The stator of a 220 V induction motor has 24 slots, wound with loose 0.35 mm enamelled wire. Each slot's mouth must be closed before the windings are varnished. Radii are from the stator's axis.

- Keep the 168 wires of a slot out of its 2 mm mouth and off the iron. The rotor turns 0.3 mm inside the 49 mm bore.
- At 25.3 mm radius the slot is 4.15 mm wide, with a flat ledge on each side of the mouth. Its flanks spread outwards at 7.5° each.
- A 0.2 mm film liner covers the flanks and bottom, but not the ledges. It stands 2.5 mm out of both ends of the 70 mm stack.
- The coil ends begin 3 mm beyond the stack.
- Leave the wires 32 of the 36 mm² inside the liner.
- It is pushed in from one end, over the wires.
- The windings may reach 120 °C.
- 720,000 a year.

The slot has the same section all along, so the wedge is an extruded PET channel, sawn to length. PET insulates, so the wedge carries no current across the mouth. It melts only at about 250 °C, but a thin extrusion that cools fast stays amorphous and goes soft from about 75 °C. The channel must therefore be ordered crystallised, which keeps it firm enough at 120 °C to bridge the 2 mm mouth.

The section is a U. Its 0.5 mm web is 3.74 mm wide and rests on the ledges, 0.87 mm on each side of the 2 mm mouth. A flat strip would also cover the mouth, but a wire could work through the seam between strip and liner and touch a tooth. The two legs close that seam: they run inside the liner to 27.8 mm radius, so wedge and liner lap by 2.5 mm. They spread at 7.5° to follow the flanks.

At 0.5 mm thick the section takes 3.9 mm² and leaves 32.3 mm² for the wires. The length is 75 mm, so the wedge ends level with the liner and 0.5 mm short of the coil ends.

The model, in build123d:

```python
"""Slot wedge."""

from math import cos, radians, sin, tan
from build123d import *

STACK_L = 70
SLOTS = 24
SLOT_START = 25.3
SLOT_AT = 31
SLOT_R = 2.8
SLOT_PITCH = 360 / SLOTS
LINER_T, WEDGE_T, CUFF = 0.2, 0.5, 2.5  # liner and wedge lap each other, and stand out of the stack, by the cuff


def slot(start, inset):
    """A round-bottomed stator slot on +x, between parallel teeth."""
    r, lean = SLOT_R - inset, radians(SLOT_PITCH / 2)
    x, y, neck = SLOT_AT - r * sin(lean), r * cos(lean), r / cos(lean) - (SLOT_AT - start) * tan(lean)
    with BuildSketch() as section:
        with BuildLine():
            Polyline((x, y), (start, neck), (start, -neck), (x, -y))
            ThreePointArc((x, -y), (SLOT_AT + r, 0), (x, y))
        make_face()
    return section.sketch


def wedge_section():
    """A U that shuts the slot, with its legs inside the liner's."""
    with BuildSketch() as section:
        add(slot(SLOT_START, LINER_T))
        add(slot(SLOT_START + WEDGE_T, LINER_T + WEDGE_T), mode=Mode.SUBTRACT)
        split(bisect_by=Plane.YZ.offset(SLOT_START + CUFF), keep=Keep.BOTTOM)
    return section.sketch


with BuildPart() as wedge:
    with BuildSketch(Plane.XY.offset(-CUFF)):
        add(wedge_section())
    extrude(amount=STACK_L + 2 * CUFF)

result = wedge.part
```
